The cargo body of a hotel robot is a stack of three aluminium decks, each 3 mm thick. Four uprights hold them apart. Heights are over the floor.

- The bottom deck's upper face is at 380 and the top deck's underside at 1,013. Both decks have one 5.5 mm hole on each upright's axis.
- The middle deck lies from 673 to 676. It has a flange 20 wide beside each upright, on the side toward the robot's middle, with its face 10 from the upright's axis and a 5.5 mm hole at 691. Other parts set this deck's exact height, so the joint must allow some adjustment.
- A bay liner and an outer shell stand close by. Keep within 25 × 25 in plan.
- Load on each: 300 N downward, and shaking in a van.
- The stack is built from below, one deck after the other.
- 400 pieces a year.

I use stock 20 × 20 mm slotted aluminium profile, sawn to 633 mm. That is exactly the distance between the bottom and top decks, so the saw cut sets the height of the body, and all four should be cut to one stop.

The slots are the reason for a profile and not a plain bar. A nut slides in the slot behind the middle deck's flange and is tightened wherever that deck comes to lie. No cross hole has to be drilled, and none can be in the wrong place.

The core hole of 4.2 mm is the right size for an M5 thread, so each end is only tapped, 16 mm deep. One screw at each end then holds the post.

The section has about 180 mm² of metal, so 300 N gives under 2 MPa. Stiffness and a good seat for the decks matter more here than strength.

CAD program (CadQuery, mm):

```python
"""Post. z = 0 is its lower end, 380 over the floor."""

import cadquery as cq

BODY_TOP = 1016
AL = 3
DECKS = (380, 676, BODY_TOP)  # their upper faces
POST = 20

POST_L = DECKS[2] - AL - DECKS[0]


def post_profile():
    """20 x 20 profile, slot 6."""
    profile = cq.Workplane("XY").rect(POST, POST).extrude(POST_L).edges("|Z").fillet(1)
    slot = (
        cq.Workplane("XY")
        .polyline([(11, -3.1), (11, 3.1), (8.2, 3.1), (8.2, 5.5), (6.6, 5.5), (3.9, 2.8), (3.9, -2.8), (6.6, -5.5), (8.2, -5.5), (8.2, -3.1)])
        .close()
        .extrude(POST_L)
    )
    for angle in (0, 90, 180, 270):
        profile = profile.cut(slot.rotate((0, 0, 0), (0, 0, 1), angle))
    return profile.cut(cq.Workplane("XY").circle(2.1).extrude(POST_L))


bore = cq.Workplane("XY").circle(5 / 2).extrude(16)

post = post_profile().cut(bore).cut(bore.translate((0, 0, POST_L - 16)))

result = post
```
